- Turns the worm of a robot's gripper through a slipping clutch; 30 rpm, 1.3 N m.
- Datum: middle of the worm, z toward the fingertips.
- Motor shaft: 4 mm, with a flat 1.5 from its axis; it ends at z −12.3.
- Bearing 6802 (bore 15, inner ring 17.9 across) at z −21 to −16.
- Thrust bearing, bore 9, z −11.5 to −6.5.
- Worm, bore 9, z ±6.5; it must turn freely.
- Friction plate at z 6.5 to 9.5, bore 9.1 with a flat 3.5 from the axis; it must turn with the spindle.
- Disc springs, bore 8.2, z 9.5 to 11.5, up to 1,420 N; then an M8 x 1 nut, 4 high.
- Bearing 725 (bore 5) at z 18 to 23.
- Outdoors; 40 a year.

The clutch's parts slide on from the front, so the diameters step down that way: 17.5, 9, 8 and 5 mm. It is turned from 303 stainless, which machines well and needs no coating outdoors.

The 17.5 mm collar has two uses. Its back rests on the bearing's inner ring without touching the outer one, and its front backs the thrust bearing. The motor shaft enters a 4 mm hole, 9 mm deep, and an M3 set screw through the collar bears on its flat.

The worm runs on a plain 8.96 mm journal. A milled flat, 3.4 mm from the axis, begins just inside the worm's end and keys the friction plate. The worm is thus squeezed between a rolling face and a rubbing one, and slips at the same torque both ways.

The weakest section is the 6.4 mm relief behind the M8 x 1 thread: 1,420 / 32 = 44 MPa.

The part in build123d (millimetres):

```python
"""Grip spindle. The worm rides free on it, between a thrust bearing and a keyed friction plate that an M8 x 1 nut sets; so it slips at one torque both ways."""

import math
from build123d import *

PX = (1, 0, 0)
PY = (0, 1, 0)
PZ = (0, 0, 1)
NZ = (0, 0, -1)
CUT = Mode.SUBTRACT
PITCH = {2: 0.4, 2.5: 0.45, 3: 0.5, 4: 0.7, 5: 0.8, 6: 1, 8: 1.25, 10: 0.75}  # M10 is the fine thread of a potentiometer's bush
SLIP = 0.04  # comes off a shaft or spigot that is pushed in by hand
LEAD_IN = 0.5
GRIP_SET = (1.5, 18, 13, 15, 10)
PALM_X = 217
PALM_T = 10
GRIP_X = 243
GRIP_WORM_BORE = 9
GRIP_THRUST_T = 5
CLUTCH_PLATE_T = 3
CLUTCH_FLAT = 3.4
NOSE_AT = 18
WAYS = {"X": PX, "Y": PY, "Z": PZ}


def spot(axis, level, point):
    """The point (u, v) of the plane across an axis: (y, z) across X, (x, z) across Y, (x, y) across Z."""
    u, v = point
    return {"X": (level, u, v), "Y": (u, level, v), "Z": (u, v, level)}[axis]


def along(at, way, x_way=None):
    """A place whose z points along way."""
    return Location(Plane(at, x_dir=x_way, z_dir=way))


def facing(face, axis):
    return face if face.normal_at().dot(Vector(WAYS[axis])) > 0 else -face


def sketch(axis, level, outline):
    """A polygon across an axis; a corner (u, v, radius) is rounded."""
    points = [Vector(spot(axis, level, corner[:2])) for corner in outline]
    turns = []
    for k, (point, corner) in enumerate(zip(points, outline)):
        if len(corner) == 2 or not corner[2]:
            turns.append([point])
            continue
        back, ahead = (points[k - 1] - point).normalized(), (points[(k + 1) % len(points)] - point).normalized()
        half, radius = math.radians(back.get_angle(ahead)) / 2, corner[2]
        middle = point + (back + ahead).normalized() * (radius / math.sin(half) - radius)
        turns.append([point + back * (radius / math.tan(half)), middle, point + ahead * (radius / math.tan(half))])
    edges = []
    for turn, following in zip(turns, turns[1:] + turns[:1]):
        if len(turn) == 3:
            edges.append(Edge.make_three_point_arc(*turn))
        if (following[0] - turn[-1]).length > 1e-6:
            edges.append(Edge.make_line(turn[-1], following[0]))
    return facing(Face(Wire(edges)), axis)


def rect(axis, level, u0, u1, v0, v1, radius=0):
    return sketch(axis, level, [(u0, v0, radius), (u1, v0, radius), (u1, v1, radius), (u0, v1, radius)])


def section(outline):
    """The half section (radius, z) of a round piece."""
    return sketch("Y", 0, outline)


HOLES = []  # the hole table that the programs are written from: kind, mouth, way, half section


def sink(points, way, outline, kind="drilled"):
    """Cuts a round hole of that half section at each point of a face that looks along way."""
    HOLES.extend((kind, tuple(point), tuple(way), outline) for point in points)
    tool = Solid.revolve(section([(0, outline[0][1]), *outline] + ([(0, outline[-1][1])] if outline[-1][0] else [])), 360, Axis.Z)
    add([along(point, way) * tool for point in points], mode=CUT)


def drill_point(d, depth, angle=140):
    return [(d / 2, -depth), (0, -depth - d / 2 / math.tan(math.radians(angle / 2)))]


def tapped(points, way, size, depth, through=False):
    """A metric thread at its major diameter; under a blind one the tap drill goes two pitches deeper."""
    core = size - PITCH[size]
    rest = [] if through else [(core / 2, -depth), *drill_point(core, depth + 2 * PITCH[size])]
    sink(points, way, [(size / 2, 0), (size / 2, -depth), *rest], "tapped")


def seat(points, way, d, depth, blind=False):
    """A reamed or bored H7 hole with its lead-in."""
    lead = LEAD_IN if d > 8 else 0.3
    sink(points, way, [(d / 2 + lead, 0), (d / 2, -lead), *(drill_point(d, depth) if blind else [(d / 2, -depth)])], "seat")


def shaft_flat(d, start, end, depth=0.5):
    extrude(rect("X", d / 2 - depth, -d, d, start, end), d, mode=CUT)


def stepped(*steps, bore=0):
    """The half section of a shaft: its first z, then (diameter, z where that ends) for each step. Both ends have a lead-in."""
    z, outline = steps[0], []
    for d, end in steps[1:]:
        outline += [(d / 2, z), (d / 2, end)]
        z = end
    (r0, z0), (r1, z1) = outline[0], outline[-1]
    outline = [(r0 - LEAD_IN, z0), (r0, z0 + LEAD_IN), *outline[1:-1], (r1, z1 - LEAD_IN), (r1 - LEAD_IN, z1)]
    return section([(bore / 2, z0), *outline, (bore / 2, z1)])


back, half = PALM_X + PALM_T - GRIP_X, GRIP_SET[2] / 2
with BuildPart() as spindle:
    revolve(stepped(back - 4.8, (15, back), (17.5, -half - GRIP_THRUST_T), (GRIP_WORM_BORE - SLIP, half + CLUTCH_PLATE_T - 0.4), (6.4, half + CLUTCH_PLATE_T + 1.4),
                    (8, NOSE_AT), (5, NOSE_AT + 5)), Axis.Z)
    shaft_flat(GRIP_WORM_BORE, half - 0.5, NOSE_AT, GRIP_WORM_BORE / 2 - CLUTCH_FLAT)
    seat([(0, 0, back - 4.8)], NZ, 4, 9, blind=True)
    tapped([(8.75, 0, back + 2)], PX, 3, 8.75, through=True)

result = spindle.part
```
